We need a removable floor for the box of a cart's drive unit, 400 a year, that keeps the two side plates from spreading (up to about 900 N) and lets cooling air in under two motors. Seen from the steering axis, x along the axle, the box is 194 × 288 mm inside, and the right side plate's lower edge has M5 threads at x 92, y -36, 36 and 132; the right motor lies across the box at y -87.5, and its foot, 80 mm long and reaching inward to x 63, slides 3 mm each way and must stay reachable from below. The left side is the same turned half round. A 6 mm sensor lead has to get in at either end, the motors' undersides are 5 mm above the side plates' lower edges, and mechanics take the floor off with the unit hanging on the cart.

This is a flat panel held overhead during service, so it is 2 mm aluminium 5052, laser-cut and coated. It measures 193 × 286 mm, 0.5 to 1 mm short of the walls on each side, so it drops out freely, and it leaves 5 mm under the motors.

Six 5.8 mm holes take the M5 screws with some play for the side plates' positions. Each motor foot gets an open cut-out 88 mm long: its own 80, the 3 mm of slide each way, and 1 mm at each end. The feet can then be adjusted with the floor in place.

Seven slots of 8 × 110 mm lie under each motor, about 60 cm² of opening. They run across the box, but the strips between them end at the feet's cut-outs, so they carry little of the pull between the side plates. That goes straight through the solid band across the middle, 87 mm wide from one cut-out to the other, where 900 N makes only about 5 N/mm²; this band must stay free of openings. A 12 mm notch at each end lets the sensor lead in.

The model, in CadQuery:

```python
"""Bottom plate."""

from math import sqrt
import cadquery as cq

BOX_L = 294
BOX_W = 200
SHEET = 3
SHELL_L, INNER_X = BOX_L - 2 * SHEET, BOX_W / 2 - SHEET
BOTTOM_T, BOTTOM_GAP, BOTTOM_HOLE, BOTTOM_YS = 2, (0.5, 1), 5.8, (-36, 36, 132)
INLETS = (8, 110, 12, 7)
LEAD_NOTCH = 12
LEAD_NOTCH_X = -70
CENTRES = 87.8
MOTOR_RISE = 7.5
MOTOR_Y = -sqrt(CENTRES ** 2 - MOTOR_RISE ** 2)
FRAME = 80
FACE_X = 63
PLATE_T = 10
PLATE_X = INNER_X - PLATE_T
TENSION = 3  # the motor plate slides this far each way
FOOT_X = PLATE_X + PLATE_T / 2
FOOT_ROOM = FRAME + 2 * (TENSION + 1)
BOTTOM_SCREWS = [(s * FOOT_X, s * y) for s in (1, -1) for y in BOTTOM_YS]

# Ties the two drive frames together and lets air in under the motors; nothing is fixed to it, so it comes off for service
width, length, pitch, count = INLETS
end = SHELL_L / 2 - BOTTOM_GAP[1]
inlet_points = [(0, y + (i - (count - 1) / 2) * pitch) for y in (MOTOR_Y, -MOTOR_Y) for i in range(count)]

foot_notch = (  # the motor plates' feet stay in reach
    cq.Workplane("XY")
    .box(BOX_W, FOOT_ROOM, BOTTOM_T, centered=(False, True, False))
    .edges("|Z")
    .fillet(1)
    .translate((FACE_X - 1, MOTOR_Y, 0))
)

plate = (
    cq.Workplane("XY")
    .box(2 * (INNER_X - BOTTOM_GAP[0]), 2 * end, BOTTOM_T, centered=(True, True, False))
    .edges("|Z")
    .fillet(3)
    .cut(foot_notch)
    .cut(foot_notch.rotate((0, 0, 0), (0, 0, 1), 180))
)

lead_notches = (  # way in for a tape sensor's lead
    cq.Workplane("XY")
    .pushPoints([(LEAD_NOTCH_X, -end), (-LEAD_NOTCH_X, end)])
    .slot2D(2 * LEAD_NOTCH, LEAD_NOTCH, 90)
    .extrude(BOTTOM_T)
)
inlets = cq.Workplane("XY").pushPoints(inlet_points).slot2D(length, width).extrude(BOTTOM_T)
screw_holes = cq.Workplane("XY").pushPoints(BOTTOM_SCREWS).circle(BOTTOM_HOLE / 2).extrude(BOTTOM_T)

result = plate.cut(lead_notches).cut(inlets).cut(screw_holes)
```
